The seat for a welding robot on top of its steel pedestal. All positions are from its centre.

- Below: a square tube, 400 mm outside with an 8 mm wall, welded on all round.
- Above: the robot's foot, 324 mm square. Four M16 bolts at x = ±135, y = ±135 reach up to 19 mm below the seat. The tube is closed, so there is no access for nuts.
- Two 12 mm locating pins at (−146, 106) and (146, −106) let a robot be exchanged without teaching it again. Their p6 shanks are 14 mm long and pressed in.
- The seat must be flat within 0.2 mm once the pedestal is finished.
- An emergency stop brings 2 kN m of tilt and 1.4 kN m of twist.
- 400 a year are needed.

With no room for nuts, the plate has to hold the threads, and 20 mm of S235 gives M16 bolts 19 mm of engagement. The tilt pulls each bolt with 2,000 / (2 × 0.27) = 3.7 kN. Two bolts stand 57 mm inside the tube wall, so as a cantilever the plate sees 7,400 × 57 / (384 × 20² / 6) ≈ 16 MPa.

At 440 mm square it stands 20 mm past the tube on every side, which leaves a ledge for the fillet weld.

Welding pulls a plate out of flat. So the laser-cut blank starts at 22 mm, and 2 mm is milled off after welding and stress relief. Only then are the threads and pin holes made, in one jig. The pin holes are blind, 15 mm deep, so a pin can't be driven through. The edges have a 0.5 mm chamfer.

CAD program (CadQuery, mm):

```python
"""Pedestal top."""

import math
import cadquery as cq

EDGE_BREAK = 0.5  # on cut edges that a hand meets


def grid(long, wide):
    return [(i * long / 2, j * wide / 2) for i, j in ((1, 1), (-1, 1), (-1, -1), (1, -1))]


def pair(long, wide=0):
    return [(-long / 2, -wide / 2), (long / 2, wide / 2)]


PLATE = 20
PEDESTAL_TOP = 440
BASE_BOLTS, BASE_DOWELS, DOWEL_DEEP = grid(270, 270), pair(292, -212), 15
BASE_PIN = (12, 30)

result = (
    cq.Workplane("XY")
    .box(PEDESTAL_TOP, PEDESTAL_TOP, PLATE, centered=(True, True, False))
    .edges("|Z")
    .fillet(10)
    .faces("|Z")
    .edges()
    .chamfer(EDGE_BREAK)
    .faces(">Z")
    .workplane(origin=(0, 0, PLATE))
    .pushPoints(BASE_BOLTS)
    .hole(16)
)

# dowel holes H7, blind
r = BASE_PIN[0] / 2
point = r * math.tan(math.radians(20))
dowel_hole = (
    cq.Workplane("XZ")
    .polyline([(0, 0), (r, 0), (r, -DOWEL_DEEP), (0, -DOWEL_DEEP - point)])
    .close()
    .revolve(360, (0, 0), (0, 1))
)
for x, y in BASE_DOWELS:
    result = result.cut(dowel_hole.translate((x, y, PLATE)))
```
